One of two shafts in a Roots vacuum booster; a timing gear turns it at 2900 rpm. Positions run from the chamber's middle, negative toward the gear.

- Rotor: 42 mm bore without keyway, from −149.85 to 149.65. It seats at −142, in a pocket 52 across at its gear end.
- Outward from −150 and 150: seal sleeves 33.5 long, bearings of bore 35 (27 wide at the gear end, 17 at the other), then spacers to −230 and 230.
- Gear hub: bore 31.98, from −230 to −270, key 10 × 8 × 28 centred at −248.
- A 2 mm oil slinger at 230.
- KM6 lock nuts (M30 × 1.5) with tab washers clamp both stacks, from −270 and 232.
- Peak torque 29 N m, at a gear radius of 58 centred at −258.
- Covers leave room from −314 to 248.
- Oil at the ends, dry gas between.
- 300 a year.

Position matters more than strength here. Counting only the 27 mm under the key seat, 29 N m gives 16 × 29000 / (π × 27³) = 7.5 MPa in torsion. C45 carries that, and similar bending from the gear, without hardening. The shaft is turned, and its seats are ground.

The rotor has no keyway, so it is shrunk on seats of 42.04 mm, 0.04 tight. Without a key the pair stays even for balancing. The rotor stops against a collar 48 mm across and 8 long, which fits its pocket. The collar's outer face, at −150, also carries the first seal sleeve, so rotor and bearing are placed from one piece of steel.

From there the diameters step down to 35.01 for the bearings and 32 for the gear, so each part slides over the smaller seats. Undercuts at the shoulders let the grinding wheel run out. The last seat at each end stops short of its nut, which therefore clamps the stack and not the shaft's step. Slots 5 mm wide hold the washers' tabs.

CAD program (build123d, mm):

```python
"""Driven shaft."""

from math import radians, tan
from build123d import *

GEAR, DRIVE = -1, 1  # the two ends, as signs of z
ENDS = (GEAR, DRIVE)
CASING_END = 150
BREAK, CHAMFER, LEAD_IN = 0.5, 1, 2  # broken edges, chamfers, and the taper that starts a fit
ROTOR_SEAT, JOURNAL, GEAR_SEAT, NUT_THREAD = 42, 35, 32, 30
SHRINK_FIT = 0.04
JOURNAL_FIT = 0.01
LAND_AT = 60  # the rotor bears on the shaft from here outward
STOP_D = 48
STOP_L = 8
STOP_AT = CASING_END - STOP_L
RELIEF_W, RELIEF_T, RELIEF_R, THREAD_RELIEF, CENTRE_D = 3, 0.3, 0.8, 1.2, 6
RELIEF_RAMP = {RELIEF_T: 15, THREAD_RELIEF: 30}  # degrees, after DIN 509 E and DIN 76
STACK_AT = 230  # where the spacers end
GEAR_L = 40
TAB_W = 5
TAB_FLOOR = 12.5
NUT_AT = {GEAR: STACK_AT + GEAR_L, DRIVE: STACK_AT}
THREAD_L, NUT_DRAW = 12, 5  # the thread beyond the stack, and how far the seat stops short of the nut
KEYS = {"gear": (10, 8, 28, 5), "pump": (8, 7, 22, 4), "motor": (8, 7, 45, 4)}  # DIN 6885 A: b, h, l, t1
KEYWAY_CORNER = 0.5
GEAR_KEY_AT = 248


def outline(points, plane=Plane.XY):
    """A closed outline; a third number rounds that corner, or chamfers it if it is negative."""
    with BuildSketch() as sketch:
        with BuildLine():
            Polyline(*[p[:2] for p in points], close=True)
        make_face()
        for u, v, size in (p for p in points if len(p) > 2):
            corner = sketch.vertices().sort_by_distance((u, v, 0))[0]
            if size > 0:
                fillet(corner, size)
            else:
                chamfer(corner, -size)
    return plane * sketch.face()


def half_section(points):
    """A sketch of (radius, z), to revolve about Z."""
    return outline(points, Plane.XZ)


def shaft_slot(floor, z, length, wide):
    """The floor of a round-ended slot along a shaft, on its +X side."""
    with BuildSketch(mode=Mode.PRIVATE) as sketch:
        SlotOverall(length, wide, rotation=90)
    return Plane.YZ.offset(floor) * Pos(0, z) * sketch.face()


def key_seat(key, d, z):
    b, _, length, t1 = KEYS[key]
    return shaft_slot(d / 2 - t1, z, length, b)


def centre_hole(z, inward, size=CENTRE_D):
    """(radius, z) of a 60 degree centre in the end of a shaft, from its point to its mouth."""
    return [(0, z + inward * size / 2 / tan(radians(30))), (size / 2, z)]


def relief(r, at, deep=RELIEF_T, way=1):
    """(radius, station) of the undercut in which wheel or threading tool runs out, from its shoulder on."""
    ramp = deep / tan(radians(RELIEF_RAMP[deep]))
    return [(r - deep, at, RELIEF_R), (r - deep, at + way * (RELIEF_W - ramp)), (r, at + way * RELIEF_W)]


def shaft_seats(end):
    """(diameter, from, to) of the ground seats for rotor, bearing and gear."""
    rotor, journal, last = ROTOR_SEAT + SHRINK_FIT, JOURNAL + JOURNAL_FIT, NUT_AT[end] - NUT_DRAW
    if end == DRIVE:
        return [(rotor, LAND_AT, CASING_END), (journal, CASING_END, last)]
    return [(rotor, LAND_AT, STOP_AT - RELIEF_W), (journal, CASING_END, STACK_AT - LEAD_IN), (GEAR_SEAT, STACK_AT - LEAD_IN, last)]


def shaft_end(end):
    """(radius, station) from the waist under the rotor to the end of the lock nut's thread."""
    (land, _, _), *seats = shaft_seats(end)
    thread, tip = NUT_THREAD / 2, NUT_AT[end] + THREAD_L
    steps = [(ROTOR_SEAT / 2 - RELIEF_T, LAND_AT - LEAD_IN), (land / 2, LAND_AT)]
    if end == GEAR:  # the collar that the rotor seats on
        steps += [*reversed(relief(land / 2, STOP_AT, way=-1)), (STOP_D / 2, STOP_AT)]
        steps += [(STOP_D / 2, CASING_END - CHAMFER), (STOP_D / 2 - CHAMFER, CASING_END)]
    else:
        steps += [(land / 2, CASING_END - LEAD_IN), (land / 2 - BREAK, CASING_END)]
    for size, start, stop in seats:
        steps += relief(size / 2, start) + [(size / 2, stop - CHAMFER), (size / 2 - BREAK, stop)]
    return steps + relief(thread, stop, THREAD_RELIEF) + [(thread, tip - CHAMFER), (thread - CHAMFER, tip)]


def shaft_slots(tabs):
    """The floors of the gear's key seat, and of the slots for the tabs of washers and slingers; tabs: (from, to) at each end."""
    slots = [shaft_slot(TAB_FLOOR, end * ((a + b) / 2 - BREAK), b - a + TAB_W + 2 * BREAK, TAB_W) for end, (a, b) in zip(ENDS, tabs)]
    return [key_seat("gear", GEAR_SEAT, -GEAR_KEY_AT), *slots]


def driven_shaft_slots():
    return shaft_slots([(NUT_AT[end], NUT_AT[end] + THREAD_L) for end in ENDS])


slots = driven_shaft_slots()
nose = ()
centre = CENTRE_D

profile = [(r, -s, *corner) for r, s, *corner in reversed(shaft_end(GEAR))] + shaft_end(DRIVE) + list(nose)
with BuildPart() as part:
    revolve(half_section([*centre_hole(profile[0][1], 1), *profile, *reversed(centre_hole(profile[-1][1], -1, centre))]))
    for floor in slots:
        with BuildPart(mode=Mode.SUBTRACT) as slot:
            extrude(floor, ROTOR_SEAT / 2)
            fillet(slot.edges().group_by(Axis.X)[0], KEYWAY_CORNER)

result = part.part
```
